Every joint of a small walking robot turns a fork, and 6,000 of these forks are needed a year. Measured from the joint's axis and the servo's middle plane, the fork fits over two 20 mm discs whose outer faces lie at ±23 mm, each with four holes for 2 mm screws on a 14 mm circle, and one with a 5.6 mm screw head standing out at its centre; the fork's back lies 26.5 mm from the axis and bolts either to the back of a second fork, aligned within 1°, or to a 4 mm plate with four 3.1 mm holes on a 10 mm square, where screws come from the plate's side and a nut can't be held. The servo's head sweeps a 13.5 mm radius inside through ±90°, and the joint passes on 1.67 N m at stall, 8.8 N of weight and a sideways moment of 0.43 N m.

Inside faces 46 mm apart and a 2 mm sheet make the fork 50 mm wide. It is laser-cut from 5052-H32 and bent twice.

With half the weight, the sideways moment puts 431 / 46 + 4.4 = 13.8 N on one arm. At the 10 mm square the web sees 13.8 × 19 / 9.3 = 28 MPa. A stall twists it with 1,670 / (0.30 × 13.6 × 2²) = 102 MPa of shear. Yield in shear is near 110 MPa, so a stall test must confirm it. The web's inner face is 24.5 mm from the axis, well clear of the servo's head.

The four holes on the square are tapped M3, about four turns in 2 mm, so no nut is needed. For a second fork there are four 3.2 mm holes on 28 × 10 mm. That wide pattern holds the pair within 0.8°.

Each arm is 20 mm wide and rounded like the disc. Its 8 mm centre hole clears the screw head, and eight holes instead of four let the fork go on in 45° steps.

The part in CadQuery (millimetres):

```python
"""U bracket. The back of its web lies on z = 0 and its arms point up; the joint's axis runs along x at z = 26.5, and the servo's middle plane is x = 0."""

import cadquery as cq

SIDES = (1, -1)
BRACKET_REACH = 26.5  # from a joint's axis to the back of its U bracket
M2_CLEAR, M3_CLEAR = 2.2, 3.2
HOLE_CIRCLE = 14
BRACKET_T, BRACKET_SPAN, BRACKET_W = 2, 50, 20
ARM_HOLE, WEB_HOLE = 8, 6
SHIN_BOLTS = [(14 * a, 5 * b) for a in SIDES for b in SIDES]  # close holes: the two brackets of a shin align within 0.8 degrees
HIP_BOLTS, HIP_THREAD = [(5 * a, 5 * b) for a in SIDES for b in SIDES], 3  # tapped M3


def u_section(span, height, t):
    """A U of sheet t, span wide outside, with the back of its web on y = 0."""
    x = span / 2
    return (
        cq.Workplane("XZ")
        .moveTo(-x, height)
        .lineTo(-x, 2 * t)
        .tangentArcPoint((2 * t, -2 * t))
        .lineTo(x - 2 * t, 0)
        .tangentArcPoint((2 * t, 2 * t))
        .lineTo(x, height)
        .lineTo(x - t, height)
        .lineTo(x - t, 2 * t)
        .tangentArcPoint((-t, -t))
        .lineTo(-x + 2 * t, t)
        .tangentArcPoint((-t, t))
        .lineTo(-x + t, height)
        .close()
    )


section = u_section(BRACKET_SPAN, BRACKET_REACH + BRACKET_W, BRACKET_T)

arms = (
    cq.Workplane("YZ", origin=(0, 0, BRACKET_REACH))
    .moveTo(-BRACKET_W / 2, -BRACKET_REACH)
    .lineTo(-BRACKET_W / 2, 0)
    .threePointArc((0, BRACKET_W / 2), (BRACKET_W / 2, 0))
    .lineTo(BRACKET_W / 2, -BRACKET_REACH)
    .close()
    .moveTo(0, 0)
    .circle(ARM_HOLE / 2)
    .polarArray(HOLE_CIRCLE / 2, 0, 360, 8)
    .circle(M2_CLEAR / 2)
    .extrude(BRACKET_SPAN, both=True)
)

web_holes = (
    cq.Workplane("XY")
    .circle(WEB_HOLE / 2)
    .pushPoints(SHIN_BOLTS)
    .circle(M3_CLEAR / 2)
    .pushPoints(HIP_BOLTS)
    .circle(HIP_THREAD / 2)
    .extrude(BRACKET_T)
)

result = section.extrude(BRACKET_W / 2, both=True).intersect(arms).cut(web_holes)
```
